- An encoder rides on the end of a motor's shaft. This piece keeps its body from turning, yet lets it follow the shaft's run-out and small end float without loading the encoder's bearings.
- Datum: the shaft's axis.
- Motor side: two 8 mm bosses with M3 threads, opposite each other on a 62 mm circle.
- Encoder side: two 7 mm pads with M3 threads on a 36 mm circle, at right angles to the bosses. The pads stand 1 mm off the encoder's flat face, 50 mm across.
- The encoder's 12 mm shaft turns through the middle, up to 4,000 rpm.
- Any rotation of the body reads as a position error.
- Hot, dry air at about 100 °C; 8,000 a year.

Stiff in one direction and soft in the others is what a flat spring does. The plate is pierced and blanked from hard 301 strip, 0.4 mm thick, thin enough to bend within the 1 mm left by the pads.

Its outer frame consists of four leaves only 1 mm wide, forming a rectangle of 44 × 36 mm. The ears for the motor's bosses sit in the middle of two leaves, the encoder's pads in the middle of the others. A wider cross inside joins the corners and carries the leaves by their ends. When the encoder tilts or moves along the shaft, the leaves bend out of the plate's plane. When it tries to turn, they are loaded in that plane, where they are much stiffer.

The 14 mm hole leaves 1 mm round the turning shaft. Holes of 3.4 mm let the screws settle without straining the leaves, and the windows' corners are rounded to spare them notches.

The part in FreeCAD (millimetres):

```python
"""Torque plate. Stiff about the axis; its leaves let the encoder follow the shaft's run-out and end float."""

import math

import FreeCAD as App
import Part
from FreeCAD import Vector

PLATE_CIRCLE = 62
ENCODER_SCREW_CIRCLE = 36
PLATE_T, PLATE_HUB, PLATE_ID, PLATE_EAR_W, PLATE_HOLE = 0.4, 20, 14, 7, 3.4
LEAF_SPAN, LEAF_W, BRACE_H = 44, 1, 5


def rounded_outline(corners):
    """A closed outline of (x, y, radius) corners."""
    points = [Vector(x, y, 0) for x, y, _ in corners]
    arcs = []
    for i, (_, _, radius) in enumerate(corners):
        point = points[i]
        back = (points[i - 1] - point).normalize()
        ahead = (points[(i + 1) % len(points)] - point).normalize()
        half_angle = back.getAngle(ahead) / 2
        setback = radius / math.tan(half_angle)
        middle = point + (back + ahead).normalize() * (radius / math.sin(half_angle) - radius)
        arcs.append((point + back * setback, middle, point + ahead * setback))
    edges = []
    for i, (start, middle, end) in enumerate(arcs):
        edges.append(Part.makeLine(arcs[i - 1][2], start))
        edges.append(Part.Arc(start, middle, end).toShape())
    return Part.Face(Part.Wire(edges))


def plate_outline():
    """A frame of four thin leaves as (x, y, radius), with the ears for the motor's bosses on x and the encoder's pads on y."""
    side, end, ear, half = (LEAF_SPAN + LEAF_W) / 2, (ENCODER_SCREW_CIRCLE + LEAF_W) / 2, (PLATE_CIRCLE + PLATE_EAR_W) / 2, PLATE_EAR_W / 2
    quarter = [(ear, half, 3), (side, half, 1), (side, end, 1), (half, end, 1), (half, ENCODER_SCREW_CIRCLE / 2 + half, 1.5)]
    upper = quarter + [(-x, y, r) for x, y, r in quarter[::-1]]
    return upper + [(-x, -y, r) for x, y, r in upper]


def plate_windows():
    """They leave a stiff cross that carries the leaves by their ends."""
    slope, half = ENCODER_SCREW_CIRCLE / LEAF_SPAN, PLATE_EAR_W / 2
    side, end, pad = (LEAF_SPAN - LEAF_W) / 2, (ENCODER_SCREW_CIRCLE - LEAF_W) / 2, ENCODER_SCREW_CIRCLE / 2 - half
    by_ear = [(x, slope * x - BRACE_H / 2, 1) for x in (side, PLATE_HUB / 2)]
    by_pad = [(half, pad, 1.5), (half, end, 1), *[((y - BRACE_H / 2) / slope, y, 1) for y in (end, PLATE_HUB / 2)]]
    windows = [by_ear + [(x, -y, r) for x, y, r in by_ear[::-1]], by_pad + [(-x, y, r) for x, y, r in by_pad[::-1]]]
    return [[(way * x, way * y, r) for x, y, r in window] for window in windows for way in (1, -1)]


plate = rounded_outline(plate_outline()).extrude(Vector(0, 0, PLATE_T))
for window in plate_windows():
    plate = plate.cut(rounded_outline(window).extrude(Vector(0, 0, PLATE_T)))
plate = plate.cut(Part.makeCylinder(PLATE_ID / 2, PLATE_T))
for way in (1, -1):
    plate = plate.cut(Part.makeCylinder(PLATE_HOLE / 2, PLATE_T, Vector(way * PLATE_CIRCLE / 2, 0, 0)))
    plate = plate.cut(Part.makeCylinder(PLATE_HOLE / 2, PLATE_T, Vector(0, way * ENCODER_SCREW_CIRCLE / 2, 0)))

result = plate
Part.show(result)
```
